Needed: the moving plate of a 24 V spring-applied brake, 10,000 a year. Springs push it onto a friction disc, and an electromagnet pulls it back 0.15 mm. Sizes are about the shaft axis.

- Magnet poles: a ring from 12 to 36 mm diameter and one from 56 to 74. The pull must exceed 358 N.
- Six springs, 6.6 mm outside, press on the magnet's side at radius 32.5, every 60 degrees from 0.
- Three fixed sleeves of 6.5 mm at the same radius, at 19, 139 and 259 degrees, guide the plate and take its torque of 3.4 N m. Free play there stays under 0.5 degrees.
- Three screw heads of 5.5 mm must pass, also at radius 32.5, at 41, 161 and 281 degrees.
- The lining rubs from 48 to 57 mm diameter.
- A circlip on the shaft turns inside the plate and reaches 8.1 mm from the axis.
- Leads pass 34.6 mm above the axis.

The plate is both a magnetic path and a brake face, so it is mild steel, blanked and then ground flat on both sides.

Thickness follows from the flux. With the plate's bore, its notches and the springs' places taken off the pole area, a pull of 358 N needs about 0.65 mWb. It all crosses the section at the inner pole's edge, 2π × 18 × 4.8 = 543 mm², at 1.2 T, which mild steel carries without saturating.

Notches open to the rim serve sleeves and screws alike. All six are 6.7 mm wide, so one punch shape does. On the sleeves this leaves 0.2 mm, or 0.2 / 32.5 = 0.35 degrees of play, and the plate slides freely. The other three let the 5.5 mm heads through. The notches end 29.15 mm from the axis, outside the lining's 28.5, so the rubbing track is whole.

The bore of 17.5 mm clears the circlip by 0.65. The outside matches the magnet's 74 mm, with a flat 33 mm above the axis for the leads.

CAD program (build123d, mm):

```python
"""Armature. Three notches ride on the sleeves, which take the braking torque; the other three pass the mounting screws."""

import math
from build123d import *

BRAKE_D = 74
BRAKE_FLAT = 33  # the phase leads lie over this flat
BRAKE_PCD = 65
SLEEVE_ANGLE, MOUNT_ANGLE = 19, 41
ARMATURE_BORE, ARMATURE_T = 17.5, 4.8
SLEEVE_D = 6.5
NOTCH_W = SLEEVE_D + 0.2  # 0.35 degrees of play


def polar(radius, angle):
    return radius * math.cos(math.radians(angle)), radius * math.sin(math.radians(angle))


def turned(points, angle):
    """Corners (x, y) or (x, y, radius), turned about the axis."""
    c, s = polar(1, angle)
    return [(x * c - y * s, x * s + y * c, *rest) for x, y, *rest in points]


def around(points, count):
    return [p for k in range(count) for p in turned(points, 360 * k / count)]


SLEEVES = around([polar(BRAKE_PCD / 2, SLEEVE_ANGLE)], 3)
UP = (Align.CENTER, Align.CENTER, Align.MIN)


def tube(outside, inside, length):
    with BuildPart() as ring:
        Cylinder(outside / 2, length, align=UP)
        Hole(inside / 2)
    return ring.part


def flatted(outside, inside, length):
    """A ring of the brake, with its flat on top."""
    with BuildPart() as ring:
        add(tube(outside, inside, length))
        split(bisect_by=Plane.XZ.offset(-BRAKE_FLAT), keep=Keep.TOP)
    return ring.part


with BuildPart() as plate:
    add(flatted(BRAKE_D, ARMATURE_BORE, ARMATURE_T))
    with BuildSketch():
        for angle in (SLEEVE_ANGLE, MOUNT_ANGLE):
            with PolarLocations(BRAKE_PCD / 2 + NOTCH_W / 2, len(SLEEVES), start_angle=angle):
                SlotCenterToCenter(NOTCH_W, NOTCH_W)
    extrude(amount=ARMATURE_T, mode=Mode.SUBTRACT)

result = plate.part
```
